On the cool, sloping front panel of a small laboratory heater, people in gloves turn a knob, or spin it with one fingertip, against encoder clicks of up to 12 N mm, and push it in by 0.5 mm with up to 5 N. It goes on a 6 mm shaft whose flat leaves 4.5 mm, and whose tip stands 3 mm above the panel and 6.5 mm above the encoder's fixed bush; a dam round the shaft, between 5.3 and 10.1 mm from the axis, rises 1.5 mm above the panel, and the knob must shield it from splashes of water and 70% ethanol. Below the knob is a round recess 34 mm wide and 3 mm deep, the display window starts 19.6 mm from the axis, and 4,000 knobs are needed a year.

Gloves call for a large knob. At 31 mm across, a 12 N mm click takes 12 / 15.5 = 0.8 N at the rim. A 9.5 mm dimple, 8 mm off the axis, lets one fingertip do it with 1.5 N. A pad underneath keeps about 1.2 mm of wall there, where 0.6 mm would be left.

The panel stays cool, so moulded ABS will do. The top is 2 mm thick and the side about 1.8 mm. The hollow inside clears the dam, and the rim hangs 0.9 mm lower than the dam's top, so splashes cannot fall straight in.

The hub grips 5.4 mm of shaft and stays 0.6 mm off the bush when pushed. The shaft's tip meets the end of the socket, which carries the push. Four small ribs bite 0.1 mm into the fit to take up play, and a slit lets the hub spread over them.

CAD program (FreeCAD, mm):

```python
"""Knob.

z = 0 is the rim, KNOB_Z above the panel, and +z points out of the panel.
SHAFT_TOP counts from the encoder's board, which lies at PANEL_PCB_Z from the panel.
"""

import math

import FreeCAD as App
import Part
from FreeCAD import Vector

KNOB_WALL = 2
KNOB_D, KNOB_Z, KNOB_H = 31, 0.6, 6.4
DIMPLE_D, DIMPLE_DEPTH, DIMPLE_Y = 9.5, 1.4, -8
SHAFT_D = 6
SHAFT_FLAT = 4.5
SHAFT_TOP = 15
CRUSH_R = 0.5
KNOB_GRIP = 0.1
PANEL_PCB_Z = -12


def d_shaft(d, height):
    shaft = Part.makeCylinder(d / 2, height)
    flat = Part.makeBox(d, d, height, Vector(-d / 2, SHAFT_FLAT - SHAFT_D + d / 2, 0))
    return shaft.cut(flat)


ceiling, socket = KNOB_H - KNOB_WALL, PANEL_PCB_Z + SHAFT_TOP - KNOB_Z
knob = Part.makeCone(KNOB_D / 2, KNOB_D / 2 - 0.2, KNOB_H)
knob = knob.makeFillet(0.7, [e for e in knob.Edges if e.CenterOfMass.z > KNOB_H - 0.01])
knob = knob.cut(Part.makeCone(KNOB_D / 2 - KNOB_WALL + 0.2, KNOB_D / 2 - KNOB_WALL, ceiling))

# keeps the wall under the dimple
knob = knob.fuse(Part.makeCone(1.5, 3.3, 0.7, Vector(0, DIMPLE_Y, ceiling - 0.7))).removeSplitter()
radius = (DIMPLE_D**2 / 4 + DIMPLE_DEPTH**2) / (2 * DIMPLE_DEPTH)
knob = knob.cut(
    Part.makeSphere(radius, Vector(0, DIMPLE_Y, KNOB_H + radius - DIMPLE_DEPTH), Vector(0, -1, 0))
)

# slit hub whose four crush ribs grip the 6 mm D shaft
hub = Part.makeCone(SHAFT_D / 2 + 1.3, SHAFT_D / 2 + 1.45, ceiling + 3, Vector(0, 0, -3))
knob = knob.fuse(hub).removeSplitter()

rib_r = SHAFT_D / 2 + CRUSH_R - KNOB_GRIP
rib_y = SHAFT_FLAT - SHAFT_D / 2 + CRUSH_R - KNOB_GRIP
centers = [
    Vector(rib_r * math.cos(math.radians(a)), rib_r * math.sin(math.radians(a)), 0)
    for a in (225, 315)
]
centers += [Vector(x, rib_y, 0) for x in (-SHAFT_D / 4, SHAFT_D / 4)]
bore = d_shaft(SHAFT_D + 0.06, KNOB_H)
bore = bore.cut([Part.makeCylinder(CRUSH_R, KNOB_H, c) for c in centers])
knob = knob.cut(bore.translated(Vector(0, 0, socket - KNOB_H)))

# the slit widens by 1 degree per side towards the open end
slit_top, slit_h = ceiling - 0.5, 2 * KNOB_H
top_y = 0.5
bottom_y = top_y + slit_h * math.tan(math.radians(1))
profile = Part.makePolygon([
    Vector(-SHAFT_D, -top_y, slit_top),
    Vector(-SHAFT_D, top_y, slit_top),
    Vector(-SHAFT_D, bottom_y, slit_top - slit_h),
    Vector(-SHAFT_D, -bottom_y, slit_top - slit_h),
    Vector(-SHAFT_D, -top_y, slit_top),
])
knob = knob.cut(Part.Face(profile).extrude(Vector(2 * SHAFT_D, 0, 0)))

result = knob.removeSplitter()
Part.show(result)
```
